- Presses on a 16 mm wire rope (14.4 to 16.8 mm) from above, in a self-gripping block; 2,400 a year.
- Datum: rope axis, midway between the cams; x runs toward the load, y up.
- Two cams cross it. Each has a half-round of 11.5 mm radius that presses down on this jaw with up to 90 kN, centred at x = ±38, 28 mm above the rope axis.
- Each cam has a second half-round, 12 mm to the anchor side, that must swing free: from 20° above level (shut) to 13° below (fully open), where the jaw stops it.
- It slides between steel cheeks 11.6 mm apart.
- A lever foot of 12 mm radius dips between the cams, its centre as low as (−7, 44).
- The next block's jaw comes within 150 mm, centre to centre.
- Wet, gritty or oiled rope.

The cheeks leave room for a bar 11 mm thick. The pocket beside each seat leaves 18.7 mm of the cam's 23 mm width to bear on, so each cam presses with 90,000 / (18.7 × 11) = 440 MPa. The rope scrubs the jaw's edge too, so it is 42CrMo4, hardened. The windows and the groove make it an investment casting; only the cam seats are bored, to 11.6 mm radius.

Each window is a round seat that opens into a pocket for the cam's other half-round, with 0.5 mm of relief. A flat in the pocket stops the cam at full opening.

The groove has a radius of 8.5 mm, so it takes the thickest new rope. It bears over 40 mm under each cam and falls away by 2.5 mm elsewhere. If it bore in the middle too, the rope would bend the jaw between the cams. The same slope gives the rope a lead-in at the ends.

A saddle of 13 mm radius in the top edge clears the lever foot. The jaw is 134 mm long.

CAD program (CadQuery, mm):

```python
"""Upper jaw."""

from math import asin, atan2, cos, degrees, radians, sin
import cadquery as cq


def lean(length, angle):
    """A step in the side view that leans by angle from upright toward the load."""
    return cq.Vector(length * sin(radians(angle)), length * cos(radians(angle)))


ROPE_D = 16
UPPER_JAW_HALF = 5.5
CAM_PITCH = 76
CAM = lean(68, 20)
CONTROL = cq.Vector(0, 100)
CAM_R = 11.5
CAM_OFFSET = 12
CAM_LIP = 6
CAM_ROOT_R = 3
SEAT_PLAY = 0.1
CAM_TILT, OPENING, OVERRUN, CAM_RELIEF = -20, 31, 2, 0.5  # the jaws take a round of 13.1 when shut and of 17.6 when released; each cam stops in its windows just beyond
ECCENTRIC = lean(CAM_OFFSET / 2, 90 - CAM_TILT)  # from a cam's axis to its seat in the upper jaw
UPPER_SEAT, UPPER_LAND, UPPER_TOP, UPPER_ENDS, GROOVE_R, PAD, FLARE = 28, 6, 51, (-68, 66), 8.5, 40, (9, 2.5)
LOWER_SEAT = 28
ON_ROPE = round(degrees(asin((UPPER_SEAT - LOWER_SEAT) / CAM_OFFSET)) - CAM_TILT, 1)  # the clamp levers' turn on a 16 mm rope
FOOT_R = 12


def belt(*discs):
    """The outline of a belt laid anticlockwise round (centre, radius) discs; a negative radius is a hollow corner."""
    discs, runs = [(cq.Vector(c), r) for c, r in discs], []
    for (a, ra), (b, rb) in zip(discs, discs[1:] + discs[:1]):
        way = atan2(b.y - a.y, b.x - a.x) + asin((ra - rb) / (b - a).Length)
        out = cq.Vector(sin(way), -cos(way))
        runs.append((a + out * ra, b + out * rb))
    outline = cq.Workplane("XY").moveTo(runs[0][0].x, runs[0][0].y)
    for (_, end), (start, _) in zip(runs, runs[1:] + runs[:1]):
        outline = outline.lineTo(end.x, end.y).tangentArcPoint(start.toTuple(), relative=False)
    return outline.close()


def opened(place, angle):
    """A place on a clamp lever that has turned by angle from shut."""
    c, s = cos(radians(angle)), sin(radians(angle))
    return cq.Vector(place.x * c - place.y * s, place.x * s + place.y * c)


def cam_window():
    """In the upper jaw, round a seat: a wall that follows the cam's other half, and a flat that ends its opening."""
    seat, tilt, corner = CAM_R + SEAT_PLAY, CAM_TILT + OPENING + OVERRUN, 4.5
    wall = [(opened(cq.Vector(-CAM_OFFSET, 0), angle), CAM_R + CAM_RELIEF) for angle in (CAM_TILT, CAM_TILT + ON_ROPE)]
    flat = [(opened(cq.Vector(x, corner - CAM_LIP), tilt), corner) for x in (3.5 - CAM_OFFSET - CAM_R, 0)]
    root = opened(cq.Vector(-seat, -CAM_LIP), tilt)
    window = (
        cq.Sketch()
        .face(belt(*wall, *flat).val())
        .circle(seat)
        .clean()
        .reset()
        .vertices(cq.selectors.NearestToPointSelector(root.toTuple()))
        .fillet(CAM_ROOT_R + 0.5)
        .reset()
    )
    return cq.Workplane("XY").placeSketch(window).extrude(2 * UPPER_JAW_HALF)


def seats(height):
    return [cq.Vector(way * CAM_PITCH / 2, height) for way in (-1, 1)]


def flared(section, pads):
    """A groove of this (y, z) section along a jaw: it bears on the rope over (from, to) pads and falls away beside them."""
    run, rise = FLARE
    outline = section.outerWire().moved(cq.Plane.named("YZ").location)
    path = [cq.Vector(x, y) for a, b in pads for x, y in [(a - run, rise), (a, 0), (b, 0), (b + run, rise)]]
    path = [cq.Vector(-120, rise), *path, cq.Vector(120, rise)]
    runs = [cq.Solid.extrudeLinear(outline.moved(cq.Location(a)), [], b - a) for a, b in zip(path, path[1:])]
    return cq.Workplane(obj=runs[0].fuse(*runs[1:]))


def upper_groove():
    """Round, with rounded edges. It bears under the cams only, so that the jaw is not bent between them."""
    section = (
        cq.Sketch()
        .push([(ROPE_D / 2 - GROOVE_R, 0)])
        .circle(GROOVE_R)
        .reset()
        .polygon([(0, -9), (UPPER_LAND + 4, -9), (2, 0), (UPPER_LAND + 4, 9), (0, 9), (0, -9)])
        .clean()
        .reset()
        .vertices(cq.selectors.BoxSelector((UPPER_LAND, -UPPER_JAW_HALF, -1), (UPPER_LAND + 1, UPPER_JAW_HALF, 1)))
        .fillet(1)
        .reset()
    )
    return flared(section.faces().val(), [(seat.x - PAD / 2, seat.x + PAD / 2) for seat in seats(0)])


(left, right), seat = UPPER_ENDS, seats(UPPER_SEAT)[1]
foot = seat + opened(CONTROL - CAM - ECCENTRIC, OPENING + OVERRUN)
jaw = (
    belt(((left + 3, UPPER_LAND + 3), 3), ((right - 3, UPPER_LAND + 3), 3), ((right - 16, UPPER_TOP - 16), 16), ((27, UPPER_TOP - 16), 16),
         (foot, -FOOT_R - 1), ((-38, UPPER_TOP - 15), 15), ((left + 16, UPPER_TOP - 16), 16))
    .extrude(2 * UPPER_JAW_HALF)
    .translate((0, 0, -UPPER_JAW_HALF))
)
window = cam_window()
for place in seats(UPPER_SEAT):
    jaw = jaw.cut(window.translate((place.x, place.y, -UPPER_JAW_HALF)))
jaw = jaw.cut(upper_groove())

result = jaw
```
